Each side of a robot's round head is cut flat, and a plain disc there suggests an ear.

- The flat has a round recess, 92.6 mm across and 2 mm deep, with a solid floor.
- The disc is glued into the recess and carries no load but a curious hand.
- It should swell gently, standing no more than 6 mm above the flat.
- No screw or hole may show.
- It is painted, and used indoors.
- 48 a year.

With a recess to locate it and glue to hold it, the cover can be a bare disc. I print it in nylon powder: at 48 a year no mould pays, and nylon won't crack when someone knocks on it.

It is 92 mm across, which leaves 0.3 mm all round for paint and glue. The rim is 2.5 mm thick, so it stands 0.5 mm above the flat and makes a clean shadow line instead of a joint that has to be flush. From there one shallow arc rises to 4 mm above the flat in the middle.

The back is hollowed to a wall of 2.4 mm in the middle and at most 3.1 mm around it. Only a ring 10 mm wide touches the recess's floor. That ring takes the glue, and a slight unevenness in the middle of the floor can't make the disc rock.

The disc is the same all round, so one piece serves both ears at any turn.

CAD program (FreeCAD, mm):

```python
"""Ear cover. Its back lies on z = 0, the recess's floor; the head's flat is at z = 2."""

import FreeCAD as App
import Part
from FreeCAD import Vector
import math

WALL = 2.4  # printed covers
EAR_D, EAR_RISE, EAR_SEAT = 92, 4, 2

rim = EAR_SEAT + 0.5
top = EAR_SEAT + EAR_RISE

# the dome is level at its top, so its centre is on the axis
dome_r = ((EAR_D / 2) ** 2 + (top - rim) ** 2) / (2 * (top - rim))
mid_x = EAR_D / 4
mid_z = top - dome_r + math.sqrt(dome_r ** 2 - mid_x ** 2)

dome = Part.Arc(Vector(0, 0, top), Vector(mid_x, 0, mid_z), Vector(EAR_D / 2, 0, rim)).toShape()
outline = Part.makePolygon([
    Vector(EAR_D / 2, 0, rim),
    Vector(EAR_D / 2, 0, 0),
    Vector(EAR_D / 2 - 10, 0, 0),
    Vector(EAR_D / 2 - 10, 0, 1.2),
    Vector(0, 0, top - WALL),
    Vector(0, 0, top),
])
profile = Part.Face(Part.Wire([dome] + outline.Edges))

result = profile.revolve(Vector(0, 0, 0), Vector(0, 0, 1), 360)
Part.show(result)
```
